This plate closes the front of a robot vehicle's chassis and holds its bumper. Measure from the centreline and from the underside of the rails.

Two box rails end against its back. Each is 190 mm high and reaches from 125 to 233 mm off the centreline. The bumper's two feet bolt to the front. They are 140 mm wide and 128 mm high, centred 233 mm off the centreline and 65 mm up, each with four M8 screws on 104 × 94 mm. There is no reaching behind the plate once the chassis is welded.

A stranded vehicle is towed by a strap round the bumper's two stays, which run straight forward from the feet and then bend upward, with up to 5 kN, shared by both feet. The strap slides into the bends, and pulls 64 mm above the feet's middle. A 6 mm sensor lead passes forward on the centreline, 158 mm up. Rainwater runs forward along the floor between the rails and must get out. Three a year.

The feet are centred on the rails' outer walls, so half of each foot hangs outboard. The plate therefore runs out to 305 mm each side, past the rails, and its thickness follows from that overhang. As the strap pulls 64 mm above a foot's middle, the upper two screws carry half of 2.5 kN and 2.5 × 64 / 94 = 1.7 kN more, 2.95 kN in all. The outer one takes half of that, 52 mm from the wall: 77 N m. Spreading at 45° to both sides, it bends a strip 104 mm high. In 8 mm plate that is 69 MPa, far below the 235 of S235.

The same 8 mm gives the M8 screws a full diameter of thread, so the holes are tapped and need no nuts behind. The plate is laser-cut and welded to the rails.

A notch in the top edge, down to 120 mm, lets the lead through. One in the bottom edge, 320 mm wide and 38 mm high, leaves the floor's end open for water. It stops 3 mm short of the feet, so they are backed all over. Three 36 × 8 mm slots lie above it.

The model, in CadQuery:

```python
"""Nose plate. Heights (z) count from the ground, 170 mm below the underside of the rails; the back lies at y = 0, the front at y = 8."""

import cadquery as cq

DECK, BELLY = 360, 170
NOSE_HALF, NOSE_T, NOSE_NOTCH, NOSE_SLOTS = 305, 8, (320, 38), (-130, 0, 130)
BUMPER_X = 233
BUMPER_Z = (235, 712)


def corners(dx, dy, x=0, y=0):
    return [(x + i * dx / 2, y + j * dy / 2) for i in (-1, 1) for j in (-1, 1)]


def evenly(half):
    """The outline that half and its image across x = 0 make."""
    return [*half, *[(-x, z) for x, z in reversed(half)]]


BUMPER_SCREWS = corners(104, 94)

plate = (
    cq.Workplane("XZ")
    .polyline(evenly([(NOSE_NOTCH[0] / 2, BELLY + NOSE_NOTCH[1]), (NOSE_NOTCH[0] / 2, BELLY), (NOSE_HALF, BELLY), (NOSE_HALF, DECK), (125, DECK), (90, 290)]))
    .close()
    .extrude(-NOSE_T)
)

# outer corners, then the inner corners of the notch and the top recess
plate = plate.edges("|Y").edges("<X or >X").fillet(15)
plate = (
    plate.edges("|Y")
    .edges(cq.selectors.BoxSelector((-170, -1, BELLY + 30), (170, NOSE_T + 1, 300)))
    .fillet(15)
)

plate = (
    plate.pushPoints([(x, BELLY + NOSE_NOTCH[1] + 14) for x in NOSE_SLOTS])
    .slot2D(36, NOSE_T)
    .cutBlind(-NOSE_T)
    .pushPoints([(side * BUMPER_X + x, BUMPER_Z[0] + z) for side in (-1, 1) for x, z in BUMPER_SCREWS])
    .circle(8 / 2)
    .cutBlind(-NOSE_T)
)

result = plate
```
